- A threaded M16 rod hangs from a lifting link and limits how far the link can rise. This part is the fixed abutment that the rod's nuts meet from below.
- Datum: the front face of a steel upright, 40 mm wide. The rod passes 68 mm ahead of it, on the upright's middle plane.
- The rod leans up to 4° either way as the link moves, and must not bind.
- M16 nuts, 24 mm across flats, need a full seat.
- A 6 mm side plate lies flat on the upright's outer side and has to meet this part flush; it shares the load.
- Moving links pass just inside the upright's inner side, so nothing may stand out there.
- Load: 12 kN upward, if a 140 kg load is lost at full balance.
- 150 a year; indoors, painted.

The nuts push up 68 mm out from the upright, so the part is a thick cantilever: 20 mm S355 plate, laser cut, drilled and welded on. Standing alone it would see 12,000 x 68 / (40 x 20² / 6) = 306 MPa at the root. That is close to yield, and it is why the side plate has to carry its share.

The width is 40 mm, the same as the upright. The outer edge then lies flush for the side plate, and the inner edge keeps clear of the links. Only the inner front corner is rounded, by 4 mm; the outer one stays square against the side plate.

The 18 mm hole gives the M16 rod 2 mm of play. Over 20 mm of thickness that allows a lean of more than 5°, against the 4° needed. With a length of 95 mm, 27 mm lie ahead of the hole's centre, so there is plate all round the hole for the nuts to push on. A plain nut would seat fully only while the rod hangs square: at a lean of 4° one edge of it would stand off by 24 x tan 4° = 1.7 mm, and the load on the other edge would bend the rod. So a spherical washer and its conical seat for M16 (DIN 6319, C and D), both 30 mm across, go on the rod between the nuts and the shelf's underside. The washer lies on the upper nut, and the seat's flat face meets the plate, which is 5 mm wider on each side. The nut then has its full seat at 4° too. Both stay loose on the rod, so that the seat can slide on the plate as the rod leans.

CAD program (build123d, mm):

```python
"""Limiter shelf."""

from build123d import *

UPRIGHT_L = 180
UPRIGHT_W = 40
LIMITER_X = 158
SHELF_T = 20
SHELF_L = 95
MAX = (Align.CENTER, Align.CENTER, Align.MAX)


def outline(*points, plane=Plane.XY):
    """A polygon; a third number rounds that corner."""
    area = sum(a[0] * b[1] - a[1] * b[0] for a, b in zip(points, points[1:] + points[:1]))
    with BuildSketch() as sketch:
        Polygon(*[p[:2] for p in (points if area > 0 else points[::-1])], align=None)
        for x, y, r in (p for p in points if len(p) > 2):
            fillet(sketch.vertices().sort_by_distance((x, y, 0))[0], r)
    return plane * sketch.sketch


def drill(places, d, depth):
    """Holes go into the work along each place's -z, as its screw does."""
    with Locations(*places):
        Cylinder(d / 2, depth, align=MAX, mode=Mode.SUBTRACT)


def pierce(points, d, t):
    drill([Pos(x, y, t) for x, y in points], d, t)


with BuildPart() as part:
    extrude(outline((0, -UPRIGHT_W / 2), (SHELF_L, -UPRIGHT_W / 2, 4), (SHELF_L, UPRIGHT_W / 2), (0, UPRIGHT_W / 2)), SHELF_T)
    pierce([(LIMITER_X - UPRIGHT_L / 2, 0)], 18, SHELF_T)  # the nuts push up through a spherical washer and its seat, 30 across

result = part.part
```
